- Holds the upright edge of a fixed glass pane in a post of a display cabinet, and keeps glass off metal.
- The post's channel is 8 mm wide, 10 mm deep and 1,618 mm long, open at both ends.
- The pane is 4 mm thick and centred in the channel. Its edge stops 3 mm short of the channel's floor.
- In assembly the seal is already in the post, and the tall pane is pushed in sideways by hand, then let down about 30 mm along it.
- It must stop the pane rattling and take up small errors in the glass.
- Dry shop, behind glass, for years.
- Six per cabinet: 3,000 a year.

One section over 1,618 mm is an extrusion cut to length. EPDM stays springy over years of light and air.

A plain U tight on the glass would drag along the whole 1.6 m edge. So the 1.2 mm side walls stand 0.8 mm clear of the pane, and only two lips at the mouth touch it. They lean inward at 45 degrees, pointing the way the pane enters, so they fold aside instead of catching. Their tips are 3 mm apart, which squeezes each by 0.5 mm on 4 mm glass.

The floor is 2 mm thick. With the pane's edge 3 mm from the metal, 1 mm stays free for errors in the glass. The outside fills the 8 x 10 mm channel, and its two bottom edges are rounded by 0.5 mm to help it in.

CAD program (FreeCAD, mm):

```python
"""Post seal."""

import FreeCAD as App
import Part
from FreeCAD import Vector

HEIGHT = 2000
FRAME_Z = 310
RAIL_H = 36
EDGE_R = 0.5
CHANNEL_W = 8
CHANNEL_D = 10
SILL, HEAD = FRAME_Z + RAIL_H, HEIGHT - RAIL_H
POST_L = HEAD - SILL
PANE_T = 4
SEAL_FLOOR = 2
SEAL_WALL = 1.2
SEAL_LIP = 1
SEAL_SQUEEZE = 0.5


def seal_section():
    """Only its two leaning lips press on the pane, so that it slides in."""
    wall, tip = CHANNEL_W / 2 - SEAL_WALL, PANE_T / 2 - SEAL_SQUEEZE
    low = CHANNEL_D - (wall - tip)
    half = [
        (CHANNEL_W / 2, 0),
        (CHANNEL_W / 2, CHANNEL_D),
        (wall, CHANNEL_D),
        (tip, low),
        (tip, low - SEAL_LIP),
        (wall, CHANNEL_D - SEAL_LIP),
        (wall, SEAL_FLOOR),
    ]
    points = [Vector(x, y, 0) for x, y in half + [(-x, y) for x, y in reversed(half)]]
    return Part.Face(Part.makePolygon(points + points[:1]))


section = seal_section()
length = POST_L

seal = section.extrude(Vector(0, 0, length))
back_edges = [e for e in seal.Edges if e.BoundBox.ZLength > 1 and e.BoundBox.YMax < 0.01]
result = seal.makeFillet(EDGE_R, back_edges)
Part.show(result)
```
